We need the wall that separates a drive wheel from a battery on an indoor robot and hangs that battery from the welded steel frame. Datum: x from the axle, y outward from the robot's middle, z from the floor.

- Frame: two 25 mm square beams, facing sides at x = ±145, z = 247 to 272, ending at y = 268.
- Wheel side: a screw head turns at y = 192.
- Battery: 280 long, 174 high, 12.5 kg, back at y = 201.5, underside at z = 37.5. It slides out sideways.
- Its steel shelf has upturned ends at x = ±143.5, z = 36 to 52, and is welded to your part.
- Two 25 mm straps at x = ±60 tie the battery to your part.
- Leads pass at x = −55, z = 240.5, in a grommet for a 20 mm hole.
- A steel door stay, 40 wide, is welded to the battery side of your part at x = ±20, z = 248.5 to 250. The battery's connector, 16 high, hangs under it, level with the leads.
- A bumper lug, 22 wide, is welded outside each end at y = 265, z = 28.5 to 68.5. A bump puts up to 460 N on it, fore and aft.

Twenty a year.

Only 9.5 mm lies between the turning screw head and the battery, so this is a sheet part: 1.52 mm steel, laser cut, with both ends folded outward. Steel lets it be welded to the beams, shelf, door stay and lugs.

The outer faces are 290 mm apart and lie against the beams. Inside, 287 mm leaves the battery 3.5 mm at each end, less the thickness of the shelf's upturned ends. The wall runs from z = 36, level with the shelf, to z = 268, which laps each beam by 21 mm. The beams' corners are rounded to 3 mm, so 18 mm of that is flat for the weld.

The ends are 76 mm deep and reach y = 276, the lug's outer edge. The lug overlaps the shelf's upturned end in height, so a bump passes into the shelf along its length instead of bending the thin end.

A 250 × 110 mm window lets the straps through and saves mass. The 74 mm sill below it is what they pull against. The 48 mm band above takes the grommet hole and the door stay. The battery's 123 N on two ends of 76 × 1.52 mm is about 0.5 MPa.

CAD program (OpenSCAD, mm):

```openscad
// Battery hanger. The wall between wheel and battery, on y = 0, with two ends
// that hang from the top beams. y = 0 is the wall's wheel side, 200 from the
// robot's middle, and z = 0 its lower edge, 36 above the floor.

$fn = 96;

SKIN = 1.52;  // sheet thickness
SKIN_R = 1.6;  // inner bend radius
TUBE = 25;
TOP_X = 157.5;
HANGER_L = 2 * TOP_X - TUBE;
HANGER_W = 76;
HANGER_Y = 200;
HANGER_Z = 36;
HANGER_H = 232;
HANGER_WINDOW = [250, 110];
HANGER_SILL = 74;
CONNECTOR = [48, 37, 16];
LEAD_X = -55;  // the battery's leads pass the hanger in a grommet
LEAD_HOLE = 20;
UPPER_STAY = [HANGER_Y + SKIN, 250, -1];
CONNECTOR_Z = UPPER_STAY[1] - SKIN - CONNECTOR[2] / 2;

module rounded_rectangle(size, radius) {
    offset(r = radius)
        square([size[0] - 2 * radius, size[1] - 2 * radius], center = true);
}

// The section of a bent sheet: a U, open towards +y. The radius is the inner one.
module bent(length, width, thickness, radius) {
    intersection() {
        translate([-length / 2, 0])
            square([length, width]);
        translate([0, width])
            difference() {
                rounded_rectangle([length, 2 * width], radius + thickness);
                rounded_rectangle([length - 2 * thickness, 2 * (width - thickness)], radius);
            }
    }
}

difference() {
    linear_extrude(height = HANGER_H)
        bent(HANGER_L, HANGER_W, SKIN, SKIN_R);

    rotate([90, 0, 0])
        linear_extrude(height = 4 * SKIN, center = true) {
            translate([0, HANGER_SILL + HANGER_WINDOW[1] / 2])
                rounded_rectangle(HANGER_WINDOW, 20);
            translate([LEAD_X, CONNECTOR_Z - HANGER_Z])
                circle(LEAD_HOLE / 2);
        }
}
```
